Design the part that joins a zoom camera to the tilt motor of a stabilised drone mount. The motor stands on the camera's left side only.

Datum: the tilt axis, at the camera's middle; y left along the axis, z toward the camera's back.

- Camera: 32 mm square, 85 g; its back face is at z = 21, with two M2 threads at y = -10 and +10.
- Motor: 28 mm across, its face at y = 20. It has four M2 threads on a 19 mm circle and a 6 mm cable bore. The screws go in from the camera's side, with heads 4 mm across and 1.6 mm high.
- A motion sensor, 12 x 12 mm, is taped behind the camera. Its 1.6 mm lead comes through the motor's bore.
- The motor gives 0.03 N·m at most, so weight and overhang count.
- Shocks of 5 g at launch.

One per aircraft, 40 a year.

With a motor on one side only, the shortest path is an L: a disc on the motor, narrowing to a strip behind the camera. It is printed in PA12 powder, because the screw seats and the lead's channel would need several set-ups to mill.

The side plate is 4 mm thick and fills the gap between camera and motor. Its screw heads are sunk 1.7 mm, so the camera lies flat against it. The back strip is 16 mm wide and 3 mm thick, with two 2.4 mm holes for the camera's screws, and the sensor is taped on it.

At 5 g the camera pulls with 4.2 N. Where the lead's opening narrows the strip, 16 mm from the camera's middle, that gives 67 / 15.8 = 4.2 MPa, little for this nylon.

The sensor's lead runs from the motor's bore along a groove 2.4 mm deep and out through the strip, so it can't be pinched. The outer corner is chamfered.

The groove's edge lies at x = 4.3 where the lead leaves, but at x = 3.4 below z = 10, beside one screw seat. Straight down at x = 4.3 it would leave a wall of only 0.12 mm there, which can't be printed soundly in this powder; it needs about 1 mm. The step leaves a 1.0 mm wall, and a groove 4.6 mm wide for the 1.6 mm lead.

The part in FreeCAD (millimetres):

```python
"""Camera cradle."""

import math
import FreeCAD as App
import Part
from FreeCAD import Vector

GIMBAL_MOTOR_D = 28
GIMBAL_BORE = 6
GIMBAL_PCD = 19
ZOOM_W = 32
ZOOM_TOP = 21
ZOOM_HOLES = 20
ARM_THICK = 4
ARM_THIN = 3
ARM_HEAD = 1.7
GROOVE_W = 4.4
GROOVE_DEEP = 2.4
GYRO_LEAD_X = 3.1
SEAT_LANE_X, SEAT_LANE_TOP = 3.4, 10  # the groove's edge beside a screw seat, which leaves a 1 mm wall
TILT_Y = ZOOM_W / 2 + ARM_THICK
CLEAR_M2 = 2.4
Y = Vector(0, 1, 0)
Z = Vector(0, 0, 1)


def sin(a):
    return math.sin(math.radians(a))


def cos(a):
    return math.cos(math.radians(a))


def about(middle, size):
    return middle - size / 2, middle + size / 2


def both(half):
    return -half, half


def block(xs, ys, zs):
    """A pad or pocket between these limits."""
    return Part.makeBox(xs[1] - xs[0], ys[1] - ys[0], zs[1] - zs[0], Vector(xs[0], ys[0], zs[0]))


def peg(d, at, along, length):
    """A boss or hole from a point along a direction."""
    return Part.makeCylinder(d / 2, length, at, along)


def circle_of(pcd, count, start=45):
    return [(pcd / 2 * cos(start + 360 * k / count), pcd / 2 * sin(start + 360 * k / count)) for k in range(count)]


def motor_seat(face, inward, thick, sunk):
    """A gimbal motor's cable bore and screw holes, from the face that it bears on; sunk heads keep clear of the camera."""
    holes = [peg(GIMBAL_BORE, face, inward, thick)]
    for x, z in circle_of(GIMBAL_PCD, 4):
        at = face + Vector(x, 0, z)
        holes.append(peg(CLEAR_M2, at, inward, thick))
        if sunk:
            holes.append(peg(4.6, at + inward * (thick - ARM_HEAD), inward, ARM_HEAD))
    return holes


r, half, top = GIMBAL_MOTOR_D / 2, ZOOM_W / 4, ZOOM_TOP + ARM_THIN
disc = peg(GIMBAL_MOTOR_D, Vector(0, TILT_Y, 0), Y * -1, ARM_THICK)
corners = [(-r + 1, 5), (r - 1, 5), (half, ZOOM_TOP), (-half, ZOOM_TOP), (-r + 1, 5)]
outline = Part.makePolygon([Vector(x, TILT_Y, z) for x, z in corners])
neck = Part.Face(outline).extrude(Y * -ARM_THICK)
arm = block(both(half), (-r, TILT_Y), (ZOOM_TOP, top))
cradle = disc.fuse(neck).fuse(arm).removeSplitter()

corner = [
    e for e in cradle.Edges
    if abs(e.CenterOfMass.y - TILT_Y) < 0.01 and abs(e.CenterOfMass.z - top) < 0.01
]
cradle = cradle.makeChamfer(ARM_THIN - 0.5, corner)

cuts = motor_seat(Vector(0, TILT_Y, 0), Y * -1, ARM_THICK, True)
for y in about(0, ZOOM_HOLES):
    cuts.append(peg(CLEAR_M2, Vector(0, y, ZOOM_TOP), Z, ARM_THIN))
# way for the gyroscope's lead
lane = -GROOVE_DEEP / 2, GYRO_LEAD_X + GROOVE_DEEP / 2
cuts += [
    block((lane[0], SEAT_LANE_X), (ZOOM_W / 2, ZOOM_W / 2 + GROOVE_DEEP), (0, SEAT_LANE_TOP)),
    block(lane, (ZOOM_W / 2, ZOOM_W / 2 + GROOVE_DEEP), (SEAT_LANE_TOP, top)),
    block(lane, (ZOOM_HOLES / 2 + CLEAR_M2, ZOOM_W / 2), (ZOOM_TOP, top)),
    block(about(0, GROOVE_W), (ZOOM_W / 2, TILT_Y), (0, GIMBAL_BORE)),
]
for tool in cuts:
    cradle = cradle.cut(tool)

result = cradle.removeSplitter()
Part.show(result)
```
